Four AA cells ride on the back of a desktop robot, in a holder that stands on end. This part carries its lower end.

- Holder: 63 wide, 15.5 deep, 116 g with cells, flat against the robot's rear face and centred.
- The rear face is two plates together, 5 thick. Both have two slots, 12.2 x 2.7, with centres 15 either side of the middle.
- Nothing may reach more than 30 behind the rear face.
- Pupils handle it, indoors. The whole robot weighs about 500 g.
- 1,000 a year.

The holder weighs 1.1 N and its middle is 7.75 mm from the rear face, so the bending moment is about 9 N mm. Across two tabs 12 mm wide and 2.5 thick that is under 0.4 MPa. A hand that lifts the whole robot by the plate's rear edge puts 4.9 N at 21 mm, which is about 103 N mm and 4.1 MPa. MDF breaks in bending at over 20 MPa, so plain laser-cut MDF is ample, and 2.5 mm sheet fits the slots as it comes.

The tabs are 5 mm long, so they pass through both plates and tie them in line with each other. Their corners have a 0.4 mm lead-in to find the second slot. The slots are 0.2 mm larger than the tabs each way, so the tabs are glued in with wood glue; dry, they would slide out.

The plate is 70 x 21 mm. That puts 3.5 mm beyond the holder at each side and 5.5 mm behind it. The two outer corners are rounded to 3 mm for the hands that pick it up.

The part in CadQuery (millimetres):

```python
"""Shelf."""

import cadquery as cq

T = 2.5  # MDF sheet
LEAD_IN = 0.4  # at the corners of a tab
TAB = 12
BELLY_R = 3
SHELF_W = 70
SHELF_L = 21
SHELF_TABS = 30


def tongue(width, height):
    """Where it stands out of a plate, it is a tab with a lead-in."""
    return (
        cq.Workplane("XY")
        .box(width, height, T, centered=(True, True, False))
        .edges("|Z")
        .chamfer(LEAD_IN)
    )


shelf = (
    cq.Workplane("XY")
    .box(SHELF_W, SHELF_L, T, centered=(True, False, False))
    .edges("|Z and >Y")
    .fillet(BELLY_R)
)
for x in (-SHELF_TABS / 2, SHELF_TABS / 2):
    shelf = shelf.union(tongue(TAB, 4 * T).translate((x, 0, 0)))

result = shelf
```
